On the tail of a servo motor's shaft, this part drives two turn-counting wheels and carries the glass disc from which the shaft's angle is read. The shaft has a 1:10 taper, 8.15 mm across at its end face and 9.25 mm 11 mm before it, with an M4 hole 7 mm deep on the axis. Measured rearward from that end face, the wheels lie from 0 to 4 mm; they have 24 and 25 teeth of module 0.8 and stand 18.8 and 19.2 mm off the axis. The disc (26 mm across, bore 11.6, 1 mm thick) has its front at 6.6 mm, and read heads begin at 9.1 mm. It is fitted by hand, to wheels already in place, must not load the motor's bearings, and runs at 4000 rpm; 6,000 a year.

Centre distances of 18.8 and 19.2 mm at module 0.8 leave 23 teeth for this gear. It is turned from free-cutting brass and hobbed. The 12.5 mm hub and the 16 mm collar both stay below the 16.4 mm root circle, so the hob runs out freely at either end.

A matching taper centres the pinion without play. An M4 screw in a sunk seat draws it up by 0.2 mm; 2 N m gives about 2.5 kN, and the shaft itself takes the reaction, so the bearings feel nothing. The bore ends 0.5 mm clear of the shaft's end, and 3 mm of brass remains under the screw's head.

The teeth are 6 mm long against wheels of 4 mm, which forgives errors along the axis. Their leading ends are pointed over 1.45 mm, so they find the gaps by hand. Behind them the collar gives the disc a flat seat, and an 11.56 mm nose centres it for gluing.

The part in build123d (millimetres):

```python
"""Pinion. Drawn onto the shaft's taper by an M4 screw.

Z points rearward from the pinion's front end, and the shaft's end face lies at z = 9.
A name that ends in _AT is a distance behind the motor's flange face, from which the shaft's end face is at 140.
"""

import math
from build123d import *

EDGE_BREAK = 0.3
PLATE_AT = 121
LEAD_IN = 0.5
CLEARANCE = {2.5: 2.9, 3: 3.4, 4: 4.5, 5: 5.5}
TAPER = 10
TIP_D = 9.25
TIP_L = 11
SHAFT_END_AT = 140
TIP_AT = SHAFT_END_AT - TIP_L
POST_Z = 29
MODULE = 0.8
PINION_TEETH = 23
BACKLASH = 0.22
POINT_W, POINT_L, POINT_ANGLE = 2.14, 1.45, 30  # the ends of the teeth that meet first are pointed: each gap opens to this width
PINION_AT, PINION_TEETH_AT, PINION_SCREW_AT, PINION_END_AT = 131, (138.5, 144.5), 143.5, 148
PINION_HUB_D = 12.5
PINION_COLLAR_D = 16
PINION_SINK_D = 7.5
PINION_TIGHT = 0.02  # the screw draws the pinion 0.2 up the taper
BOARD_AT = PLATE_AT + POST_Z
DISC_BORE = 11.6
DISC_T = 1
DISC_PLAY = 0.04
READ_HEAD_H, READ_GAP = 0.9, 1.5
DISC_AT = BOARD_AT - READ_HEAD_H - READ_GAP - DISC_T


def polar(radius, angle):
    return radius * math.cos(math.radians(angle)), radius * math.sin(math.radians(angle))


def outline(points, plane=Plane.XY):
    """A sketch through corners."""
    if sum(a[0] * b[1] - a[1] * b[0] for a, b in zip(points, points[1:] + points[:1])) < 0:
        points = points[::-1]
    with BuildSketch(plane) as sketch:
        Polygon(*[p[:2] for p in points], align=None)
        for x, y, radius in (p for p in points if len(p) == 3):
            fillet(sketch.vertices().sort_by_distance((x, y))[0], radius)
    return sketch.sketch


def section(points):
    """Half a section, as (radius, z), to revolve about Z."""
    return outline(points, Plane.XZ)


def drafted(sketch, plane, height, angle, rounded=0):
    """A flat sketch stood on the plane, and extruded so that it narrows by the draft angle; its far end may be rounded."""
    with BuildPart() as prism:
        extrude(sketch, amount=height, dir=(0, 0, 1))
        draft(prism.faces().filter_by(lambda face: abs(face.normal_at().Z) < 0.1), Plane.XY, angle)
        if rounded:
            fillet(prism.faces().sort_by(Axis.Z)[-1].edges(), rounded)
    return prism.part.moved(plane.location)


def up(z):
    return Plane.XY.offset(z)


def on_tip(z):
    """A point (radius, z) of the encoder's taper."""
    return (TIP_D - (z - TIP_AT) / TAPER) / 2, z


def gear_sketch(teeth):
    """Involute teeth of 20 degrees, one of them on +X."""
    pitch = MODULE * teeth / 2
    base, tip, root = pitch * math.cos(math.radians(20)), pitch + MODULE, pitch - 1.25 * MODULE
    involute = lambda r: math.tan(a := math.acos(min(base / r, 1))) - a
    half = lambda r: math.degrees((math.pi * MODULE - BACKLASH) / 4 / pitch + involute(pitch) - involute(r))
    radii = [base + (tip - base) * (k / 4) ** 1.5 for k in range(5)]
    with BuildSketch() as sketch:
        with BuildLine():
            for k in range(teeth):
                mid, step = 360 * k / teeth, 360 / teeth
                for way in (-1, 1):
                    Line(polar(root, mid + way * half(root)), polar(base, mid + way * half(base)))
                    Spline(*[polar(r, mid + way * half(r)) for r in radii])
                ThreePointArc(polar(tip, mid - half(tip)), polar(tip, mid), polar(tip, mid + half(tip)))
                ThreePointArc(polar(root, mid + half(root)), polar(root, mid + step / 2), polar(root, mid + step - half(root)))
        make_face()
    return sketch.sketch


def point_radius(teeth):
    """Where the centre of each flare's round inner end lies, just outside the root."""
    return MODULE * (teeth / 2 - 1.25) + 0.3


def tooth_points(teeth, face):
    """What comes off the ends of the teeth on that face, to point them."""
    with BuildSketch() as gap:
        with Locations((point_radius(teeth) + 2 * MODULE, 0)):
            SlotCenterToCenter(4 * MODULE, POINT_W)
    flare = drafted(gap.sketch, face, POINT_L, POINT_ANGLE)
    return [flare.rotate(Axis.Z, 360 * (k + 0.5) / teeth) for k in range(teeth)]


PINION_L, PINION_SCREW_Z, DISC_Z = PINION_END_AT - PINION_AT, PINION_SCREW_AT - PINION_AT, DISC_AT - PINION_AT
PINION_TEETH_Z = tuple(z - PINION_AT for z in PINION_TEETH_AT)


def pinion_bore():
    """The taper as (radius, z), from its lead-in to its floor, which stays clear of the shaft's end."""
    mouth, *taper = [(r - PINION_TIGHT / 2, z - PINION_AT) for r, z in map(on_tip, (PINION_AT, PINION_AT + LEAD_IN, SHAFT_END_AT + 0.5))]
    return [(mouth[0] + LEAD_IN, 0), *taper]


(low, high), hub, collar, nose = PINION_TEETH_Z, PINION_HUB_D / 2, PINION_COLLAR_D / 2, (DISC_BORE - DISC_PLAY) / 2
with BuildPart() as pinion:
    extrude(up(low) * gear_sketch(PINION_TEETH), amount=high - low)
    add(tooth_points(PINION_TEETH, up(low)), mode=Mode.SUBTRACT)
    revolve(section([(0, 0), (hub - EDGE_BREAK, 0), (hub, EDGE_BREAK), (hub, high), (collar, high), (collar, DISC_Z), (nose, DISC_Z),
                     (nose, PINION_L - EDGE_BREAK), (nose - EDGE_BREAK, PINION_L), (0, PINION_L)]), Axis.Z)
    revolve(section([(0, 0), *pinion_bore(), (0, pinion_bore()[-1][1])]), Axis.Z, mode=Mode.SUBTRACT)
    with Locations((0, 0, PINION_L)):
        CounterBoreHole(CLEARANCE[4] / 2, PINION_SINK_D / 2, PINION_L - PINION_SCREW_Z)

result = pinion.part
```
